We need the lower plate at the tail of a spraying drone. It ties two side beams, a cross beam and two arm-root blocks together, and closes the electrics bay from below.

Positions are from the centreline, then inward from the beams' ends, in mm; screws are M3, but 2.9 mm thread-forming at the tray.
- Side beams, outer faces ±130: ±120 at 16 and 96.
- Cross beam, from 86 to 106: ±80 and ±100 at 96.
- Root blocks, corners (130, 93), (183, 56), (152, 12), (133, 25), then a flange 3 thick along the beam's outer face, from 25 to 1: ±177.1 at 55.4, ±157.4 at 69.1, ±135.3 at 84.6, ±146.6 at 20.5.
- Floor tray: ±88 at 7.
- A 14.2 mm hose bush: ±138.9 at 62.6.

Keep clear of the cargo bay, beyond 106. An upper plate lies 54 mm above, centre to centre. Each arm lifts with 150 N, 461 mm from its block's screws. Wet, with farm chemicals. 500 a year.

The arm's lift is the main load. 150 N at 461 mm is 69 N m, which the two plates, 54 mm apart, take as 1.28 kN each in their own plane. Shared by a block's four screws, that is 320 N a screw on average. On a 3 mm screw in 2 mm sheet it presses with 53 MPa, which 6061-T6 carries easily.

The part is flat, so it is laser-cut, with no tool to pay for at 500 a year, and anodised against the chemicals.

The outline follows the blocks' footprints, so that all their screws lie in one sheet. It stops at 106 mm, flush with the cross beam. The middle stays solid, because the plate is the bay's floor. The 18 screw holes are 3.4 mm, which gives M3 screws room to line up five separate pieces. Two 15 mm holes pass the hose bushes without squeezing them.

The model, in FreeCAD:

```python
"""Tail bottom deck. The origin is on the centreline at the beams' ends, on the plate's underside.
y runs outward, so the brief's inward distances are negative here. The blocks' holes are worked out at the nose, which the tail mirrors."""

import math
import FreeCAD as App
import Part
from FreeCAD import Vector

BEAM_W = 20
SIDE_X = 130  # outer face of a side beam
BEAM_X = SIDE_X - BEAM_W / 2
END_Y, BAY_Y = 328, 222  # end of the beams, and of the open bay
BACK = BAY_Y - END_Y  # the bay's edge, from the beams' end
CROSS_Y = BACK + BEAM_W / 2
DECK_T = 2
BEAM_SCREW_Y = (CROSS_Y, -16)
CROSS_SCREW_X, COVER_SCREW_X = 100, 80
TRAY_SCREW = (88, -7)
M3_CLEAR = 3.4
ROOT_X, ROOT_Y = 197.5, 315
SWEEP = 35
BLOCK_W, BLOCK_FACE = 54, -37
FLANGE_T = 3
BLOCK_SCREWS = [(-41, 23), (-65, 23), (-92, 23), (-46, -23)]
HOSE_WAY, HOSE_WAY_D = (-76.5, 7), 14  # where the hose comes up into a root block, and the block's hole for its bush


def sin(degrees):
    return math.sin(math.radians(degrees))


def cos(degrees):
    return math.cos(math.radians(degrees))


def both_sides(half):
    """An outline from its +x half."""
    return [*half, *((-x, *rest) for x, *rest in reversed(half))]


def outline(corners):
    """A face through corners (x, y, radius)."""
    spans = []
    for a, (x, y, r), b in zip(corners[-1:] + corners, corners, corners[1:] + corners[:1]):
        at = Vector(x, y, 0)
        p, q = (Vector(a[0], a[1], 0) - at).normalize(), (Vector(b[0], b[1], 0) - at).normalize()
        half = p.getAngle(q) / 2
        spans.append((at + p * (r / math.tan(half)), at + (p + q).normalize() * (r / math.sin(half) - r), at + q * (r / math.tan(half))))
    edges = []
    for span, following in zip(spans, spans[1:] + spans[:1]):
        edges.append(Part.Arc(*span).toShape())
        edges.append(Part.LineSegment(span[-1], following[0]).toShape())
    return Part.Face(Part.Wire(edges))


def mirrored(points):
    return [(s * x, y) for x, y in points for s in (1, -1)]


def on_deck(u, t):
    """A point of the nose right root block, from the beams' end."""
    return ROOT_X + u * cos(SWEEP) + t * sin(SWEEP), ROOT_Y - END_Y + u * sin(SWEEP) - t * cos(SWEEP)


def block_side(t, x=SIDE_X):
    """Where the root block's side at t meets the beam's face."""
    return (x - ROOT_X - t * sin(SWEEP)) / cos(SWEEP), t


DECK_SCREWS = mirrored([*((BEAM_X, y) for y in BEAM_SCREW_Y), (CROSS_SCREW_X, CROSS_Y), *(on_deck(*s) for s in BLOCK_SCREWS)])
COVER_SCREWS = mirrored([(COVER_SCREW_X, CROSS_Y)])
TRAY_SCREWS = mirrored([TRAY_SCREW])
HOSE_SPOTS = mirrored([on_deck(*HOSE_WAY)])
holes = [(TRAY_SCREWS, M3_CLEAR), (HOSE_SPOTS, HOSE_WAY_D + 1)]

wing = [(SIDE_X, BACK, 2), (*on_deck(*block_side(BLOCK_W / 2)), 2), (*on_deck(BLOCK_FACE, BLOCK_W / 2), 1), (*on_deck(BLOCK_FACE, -BLOCK_W / 2), 1),
        (*on_deck(*block_side(-BLOCK_W / 2, SIDE_X + FLANGE_T)), 2), (SIDE_X + FLANGE_T, 0, 2)]
plate = outline(both_sides(wing)).extrude(Vector(0, 0, DECK_T))
for spots, d in [(DECK_SCREWS + COVER_SCREWS, M3_CLEAR), *holes]:
    for x, y in spots:
        plate = plate.cut(Part.makeCylinder(d / 2, DECK_T + 2, Vector(x, y, -1)))

result = plate
Part.show(result)
```
